A cylinder's piston is kept from turning by a fixed steel key, 7.94 mm wide, and this replaceable part carries the contact. Distances are from the piston's axis. The aluminium piston is 62 mm across and has a pocket of 26 × 15 mm with 3 mm corners, its floor at 24.5 mm, with M3 threads 8.5 mm either side of the middle for button-head screws 8 mm long, whose heads are 1.65 mm high. A way for the key, 10 mm wide with its floor at 26.2 mm, runs the length of the piston. The key's inner face stands at 26.85 mm, and the bore round the piston is 63 mm. The part slides along the greased key at 100 mm/s and holds 17.7 N m at the peak. At assembly the key enters from one end. 400 a year.

Steel slides on one side, so the block is phosphor bronze, which wears before the key does. It is milled: outline, groove and crown from above, then faced to thickness.

The outline is 0.04 mm under the pocket, so the pocket's walls take the torque and not the screws. Its top follows the piston's 62 mm cylinder, clear of the bore.

The groove is 8.05 mm wide, 0.11 mm more than the key, and its floor clears the key by 0.65 mm. Both ends flare by 1 mm a side to lead the key in. That leaves a contact about 3.9 mm high and 13 mm long. At 28.8 mm from the axis, 17.7 N m makes 615 N, or 12 MPa, which greased bronze can bear.

Two M3 screws sit in 6.4 mm counterbores, with 2.5 mm of bronze under the heads. On that seat 3 mm high cap heads would reach 32.0 mm from the axis and scrape the bore, which stands at 31.5 mm. The counterbores leave only 1.3 mm toward the groove and toward the block's ends, its thinnest walls.

CAD program (CadQuery, mm):

```python
"""Wear block. z = 0 is the pocket's floor, 24.5 mm from the piston's axis; z points outward."""

import cadquery as cq

LEAD_IN = 1  # the groove's flare on each side, where the key enters
SLIP = 0.04  # off the outline, so that the block slides into its pocket
CLEARANCE = {2.5: 2.9, 3: 3.4, 4: 4.5, 5: 5.5, 6: 6.6, 8: 9}
COUNTERBORE = {3: 6.4, 5: 10, 6: 11, 8: 14}
PISTON_D = 62
KEY_WAY_FLOOR = 26.2
WEAR_W = 26
WEAR_L = 15
WEAR_R = 3
WEAR_FLOOR = 24.5
WEAR_GROOVE_W, WEAR_GROOVE_FLOOR = 8.05, KEY_WAY_FLOOR - WEAR_FLOOR
WEAR_SCREW = 3
WEAR_SCREW_X = 8.5
WEAR_SCREW_SEAT = 2.5


def flared_way(width, length):
    """A way for the guide key along y, with a lead-in at each end."""
    side = [(width / 2 + LEAD_IN, -length / 2), (width / 2, LEAD_IN - length / 2), (width / 2, length / 2 - LEAD_IN), (width / 2 + LEAD_IN, length / 2)]
    return cq.Workplane("XY").polyline(side + [(-x, -y) for x, y in side]).close()


height = PISTON_D / 2 - WEAR_FLOOR
piston = cq.Workplane("XZ", origin=(0, 0, -WEAR_FLOOR)).circle(PISTON_D / 2).extrude(WEAR_W / 2, both=True)
groove = flared_way(WEAR_GROOVE_W, WEAR_L - SLIP).extrude(height).translate((0, 0, WEAR_GROOVE_FLOOR))

block = (  # lies on z = 0, the groove along y
    cq.Workplane("XY")
    .rect(WEAR_W - SLIP, WEAR_L - SLIP)
    .extrude(height)
    .edges("|Z")
    .fillet(WEAR_R)
    .intersect(piston)  # flush with the piston
    .cut(groove)
    .copyWorkplane(cq.Workplane("XY", origin=(0, 0, height)))
    .pushPoints([(side * WEAR_SCREW_X, 0) for side in (-1, 1)])
    .cboreHole(CLEARANCE[WEAR_SCREW], COUNTERBORE[WEAR_SCREW], height - WEAR_SCREW_SEAT)
)

result = block
```
